Two supply cables, 20 and 12 mm thick, lie in loops inside the round base of a welding robot and slide about as the robot slews 170° each way; they need a smooth surface to lie on. The base is a drum with a 358 mm bore, open below. Four cast lugs in it have M5 threads on a 342 mm circle, 90° apart, with their faces 7 mm above the plate on which the base stands, and nothing may touch that plate. The load is only a few kilograms of cable, in a dusty welding shop, and 300 are needed a year.

The part has to be flat, smooth and very shallow, so it is a plain disc, laser-cut from 2 mm DC01 sheet and zinc plated against rust.

At 354 mm across it leaves 2 mm all round in the rough cast bore, which is too little for a cable to slip through. Four 5.5 mm holes match the lugs and leave 3.25 mm of metal to the edge.

The 7 mm below the lugs settles the thickness and the screws. The sheet takes 2 mm and an M5 button head 2.75 mm, which leaves 2.25 mm above the plate. A normal cap head is 5 mm high and would touch. The middle stays whole, so the cables have no edge to catch on.

The model, in build123d:

```python
"""Base floor. Its face against the lugs lies on z = 0, and z points down from there; FLOOR_Z and FLOOR_THREADS are in the base's heights, up from the plate on which it stands."""

import math
from collections import namedtuple
from build123d import *

X, Y, Z = Vector(1, 0, 0), Vector(0, 1, 0), Vector(0, 0, 1)
UP = (Align.CENTER, Align.CENTER, Align.MIN)
PITCH = {3: 0.5, 4: 0.7, 5: 0.8, 6: 1, 8: 1.25, 10: 1.5, 12: 1.75, 16: 2}  # ISO coarse threads
CLEAR = {3: 3.4, 4: 4.5, 5: 5.5, 6: 6.6, 8: 9, 10: 11, 12: 13.5, 16: 18}  # ISO 273 clearance holes, medium; M16 has 18 in place of 17.5
Holes = namedtuple("Holes", "at out d depth thread sink")


def polar(r, angle):
    return Vector(r * math.cos(math.radians(angle)), r * math.sin(math.radians(angle)))


def facing(at, out):
    """The plane of a face: through at, looking along out."""
    x = X if abs(out.X) < 0.9 else Y
    return Plane(Vector(at), x_dir=x - out * x.dot(out), z_dir=out)


def ring(at, out, pcd, count, start=0):
    """The points of a bolt circle on that face."""
    return [facing(at, out).from_local_coords(polar(pcd / 2, start + 360 * k / count)) for k in range(count)]


def tapped(at, out, m, thread, through=False):
    return Holes([Vector(p) for p in at], out, m, thread if through else thread + 3 * PITCH[m], thread, None)


FLOOR_R = 177
FLOOR_T = 2
FLOOR_Z = 7
FLOOR_PCD = 342
FLOOR_THREADS = tapped(ring((0, 0, FLOOR_Z), -Z, FLOOR_PCD, 4, 45), -Z, 5, 9)

with BuildPart() as floor:
    Cylinder(FLOOR_R, FLOOR_T, align=UP)
    with PolarLocations(FLOOR_PCD / 2, len(FLOOR_THREADS.at), 45):
        Hole(CLEAR[FLOOR_THREADS.d] / 2)

result = floor.part
```
